- A magnetic angle sensor sits on a motor's axis, close behind the coil of a holding brake. This part leads the coil's stray field past it.
- It lies on the flat end of a bearing boss (datum), round a pilot 16 mm in diameter and 2 mm long. A board carrier sits on the same pilot behind it and needs at least 1 mm of it.
- Three M2 screws pass through on their way to the boss, 17 mm from the axis at 30°, 150° and 270°.
- The sensor's board is 41 mm across, 4.1 mm behind the datum.
- A magnet holder turns in the middle; the pilot surrounds it.
- Room: 45 mm in diameter.
- Dry, about 90 °C, no load but the screws. 50,000 a year.

A stray field takes the easiest path, so the screen has to be soft magnetic steel. DC01 strip is good enough and cheap. One stroke of a compound die makes the whole part, and zinc keeps rust away from the board.

It is a flat ring 44 mm across, so its rim reaches 1.5 mm past the 41 mm board and stays inside the 45 mm of room. The 16.2 mm hole drops over the pilot, and three 2.4 mm holes pass the screws, which clamp it together with the carrier. It needs no fastening of its own.

The thickness is 0.8 mm. More steel would carry more field, but it would take pilot length from the carrier, which now keeps 1.2 mm.

The middle has to stay open for the turning magnet holder, so some field can still pass there. How much of it reaches the sensor is to be measured with the brake switched on and off.

The part in OpenSCAD (millimetres):

```openscad
// Field screen. Soft steel that leads the brake's stray field past the sensor.

$fn = 180;

CLEAR_2 = 2.4;
ENCODER_PILOT_D = 16;
SCREEN_T = 0.8;
SCREEN_D = 44;
SCREEN_HOLE = ENCODER_PILOT_D + 0.2;
POST_R = 17;
POSTS = [30, 150, 270];

// Places on a circle, each turned to face outward.
module around(r, angles) {
    for (a = angles)
        rotate(a) translate([r, 0]) children();
}

linear_extrude(height = SCREEN_T)
    difference() {
        circle(d = SCREEN_D);
        circle(d = SCREEN_HOLE);
        around(POST_R, POSTS) circle(d = CLEAR_2);
    }
```
